- Fixed base of a stacker's tiller; the tiller swivels in it by 90° to each side.
- Datum: the top of a 12 mm steel shelf, and the swivel axis.
- Shelf: opening 40, four holes for M6 from below on a 76 circle at 45°, and a 13 hole at radius 38 on the front side.
- Shaft: 25 across, for two 6005 bearings (47 x 12). Its collar sits at +56, its clip just under the shelf's top.
- The tiller's base turns at +68. From it hangs a screw head, 16 across, at radius 38, at the rear when the tiller is straight. It must be stopped at 90° each way.
- An M12 x 26 ball plunger, set from below through the 13 hole, has its nose at +67.5.
- Load: a 300 N pull, 520 mm above the bearings' middle.
- 200 pieces a year.

A 300 N pull at 520 mm makes 156 N·m. I put the bearings at the two ends, 44 mm between centres, so with the pull itself the upper one takes 3.7 kN and the lower 3.4 kN, within a 6005's static rating of about 6.5 kN. Side by side, 12 mm apart, they would see 13 kN.

The housing is turned and bored from C45, 96 across and 56 high. The seats are 46.98, a light press for the 47 rings, and 12 deep. Between them the bore narrows to 42, which gives each ring a shoulder.

The thick wall holds all the threads. Four M6 from below fix it to the shelf. Two M10 on top take screws whose heads, also 16 across, stop the moving one. They sit at radius 38, 114.3° from the rear, so the heads touch at exactly 90°.

At the front, the plunger's hole is M12 in the top 20 mm and 13 clear below, so a key reaches it through the shelf.

The model, in CadQuery:

```python
"""Swivel housing. Seats for two 6005 bearings"""

import math
import cadquery as cq

BEARING_SEAT = 46.98  # N7, for the 47 mm outer rings of the 6005 bearings
SWIVEL_H = 56
SWIVEL_D = 96
SWIVEL_PCD = 76
SWIVEL = 90
PLUNGER_SEAT = 20
DETENT_Y = -SWIVEL_PCD / 2
STOP_ANGLE = math.radians(SWIVEL) + 2 * math.asin(16 / SWIVEL_PCD)  # where the heads of the fixed M10 screws meet that of the moving one
SWIVEL_STOPS = [(s * SWIVEL_PCD / 2 * math.sin(STOP_ANGLE), SWIVEL_PCD / 2 * math.cos(STOP_ANGLE)) for s in (1, -1)]
PITCH = {6: 1, 10: 1.5}


def blind_thread(d, depth):
    """A tapped hole, with the core hole running on for three pitches. It ends in the drill's point."""
    core = d - PITCH[d]
    core_depth = depth + 3 * PITCH[d]
    point = cq.Solid.makeCone(core / 2, 0, 0.3 * core, cq.Vector(0, 0, core_depth))
    return (
        cq.Workplane("XY")
        .circle(d / 2)
        .extrude(depth)
        .union(cq.Workplane("XY").circle(core / 2).extrude(core_depth))
        .union(cq.Workplane(obj=point))
    )


housing = (
    cq.Workplane("XY")
    .circle(SWIVEL_D / 2)
    .circle(42 / 2)
    .extrude(SWIVEL_H)
    .faces("<Z").workplane().hole(BEARING_SEAT, 12)
    .faces(">Z").workplane().hole(BEARING_SEAT, 12)
    .faces("<Z").edges().chamfer(0.5)
    .faces(">Z").edges(cq.selectors.RadiusNthSelector(0)).chamfer(0.5)
    .faces(">Z").edges(cq.selectors.RadiusNthSelector(-1)).chamfer(1)
)

m6 = blind_thread(6, 11).val()
m10 = blind_thread(10, 15).rotate((0, 0, 0), (1, 0, 0), 180).val()
mounting = (
    cq.Workplane("XY")
    .polarArray(SWIVEL_PCD / 2, 45, 360, 4)
    .eachpoint(lambda loc: m6.moved(loc), True)
)
stops = (
    cq.Workplane("XY", origin=(0, 0, SWIVEL_H))
    .pushPoints(SWIVEL_STOPS)
    .eachpoint(lambda loc: m10.moved(loc), True)
)
detent = (
    cq.Workplane("XY", origin=(0, DETENT_Y, 0))
    .circle(13 / 2)
    .extrude(SWIVEL_H - PLUNGER_SEAT)
    .faces(">Z").workplane()
    .circle(12 / 2)
    .extrude(PLUNGER_SEAT)
)

result = housing.cut(mounting).cut(stops).cut(detent)
```
